Five push keys on a toy's belly need something to return them and to close their contacts on the circuit board behind.

The datum is the board's face at the middle of the key group, with height measured toward the keys, in mm.
- One key is at the centre and four are on a 12 radius, at 45, 135, 225 and 315 degrees.
- Each key pushes with a round stem, 2 across at its end, which rests 5.0 above the board. It travels 0.8.
- Released keys must not rattle.
- Under each key the board has two bare pads, to be bridged by a bought carbon pill, 3 across and 0.5 thick.
- Three pillars, 4.6 across at the board, stand at x ±20, y 0 and at x 0, y 19.8.
- The force should suit a small child's finger, about 1.5 to 3 N.
- Indoor use; 100,000 sets a year.

Five steel springs and five loose contacts would be ten small parts to place by hand. One silicone sheet with five domes does both jobs and drops in as a single piece.

Each dome is 5.25 mm high as moulded, so the key squeezes it by 0.25 mm at rest and can't rattle. The pill sits under a 3 mm post, 1.05 mm over the board when free and 0.8 mm once the key is in place, which is exactly the travel. The pills are laid in the mould and the rubber is pressed onto them, so no gluing follows.

A cone about 0.6 mm thick joins the post to the sheet, and its buckling gives the click. I expect it to fall within 1.5 to 3 N, but samples must show it. The sheet is 29 × 28 × 1 mm. Three ears with 4.7 mm holes slip over the pillars and line the domes up with the pads.

The domes must breathe: a plain sheet, flat on the board, would shut in about 48 mm³ of air under each. A full press displaces 17 mm³ of it, which would add up to about 1.2 N to the force, and a dome whose air had leaked out would be slow to rise again. So the sheet's underside has grooves 2 mm wide and 0.3 mm deep, from each outer dome to the sheet's nearest corner and from the centre dome to one of the outer ones.

The part in CadQuery (millimetres):

```python
"""Key mat. Five domes on a sheet, higher by their preload than they sit. Each is moulded onto a carbon pill, which stands one key travel over the board."""

import math
import cadquery as cq

SMALL_SCREW = 2.3
KEY_Z = 88
KEY_TRAVEL = 0.8
DOME_PITCH_R, DOME_HEIGHT, DOME_PRELOAD, MAT_THICKNESS = 12, 5, 0.25, 1.0
PILL_D, PILL_THICKNESS = 3, 0.5  # the carbon pills that close the keys' pads
VENT_WIDTH, VENT_DEPTH = 2, 0.3  # the grooves that let the domes breathe
BOARD_SCREWS = ((-20, KEY_Z), (20, KEY_Z), (0, 107.8))

DOMES = [(0, 0), *((DOME_PITCH_R * math.cos(a), DOME_PITCH_R * math.sin(a)) for a in (math.radians(45 + 90 * k) for k in range(4)))]
PILL_Z = KEY_TRAVEL + DOME_PRELOAD

ears = [(x, z - KEY_Z) for x, z in BOARD_SCREWS]
pill, top = PILL_Z + PILL_THICKNESS, DOME_HEIGHT + DOME_PRELOAD

mat = cq.Workplane("XY").rect(29, 28).extrude(MAT_THICKNESS).edges("|Z").fillet(4)
for x, y in ears:
    ear = (
        cq.Workplane("XY")
        .center(x / 2, y / 2)
        .slot2D(math.hypot(x, y) + 7.6, 7.6, math.degrees(math.atan2(y, x)))
        .extrude(MAT_THICKNESS)
    )
    mat = mat.union(ear)
mat = mat.cut(cq.Workplane("XY").pushPoints(ears).circle(SMALL_SCREW + 0.05).extrude(MAT_THICKNESS))
mat = mat.cut(cq.Workplane("XY").pushPoints(DOMES).circle(3.5).extrude(MAT_THICKNESS))

dome = (
    cq.Workplane("XZ")
    .polyline([(0, pill), (PILL_D / 2, pill), (PILL_D / 2, 2.4), (1.85, 2.4), (3.3, 0.8), (3.4, 0), (4, 0), (4, MAT_THICKNESS), (2, 3.1), (1.9, top), (0, top)])
    .close()
    .revolve(360, (0, 0, 0), (0, 1, 0))
)
for x, y in DOMES:
    mat = mat.union(dome.translate((x, y, 0)))

# Grooves in the underside, from each outer dome to the sheet's corner, and from the centre dome to an outer one
for r, count in ((1.5 * DOME_PITCH_R, 4), (0.5 * DOME_PITCH_R, 1)):
    mat = mat.cut(cq.Workplane("XY").polarArray(r, 45, 360, count).box(DOME_PITCH_R, VENT_WIDTH, 2 * VENT_DEPTH))

result = mat
```
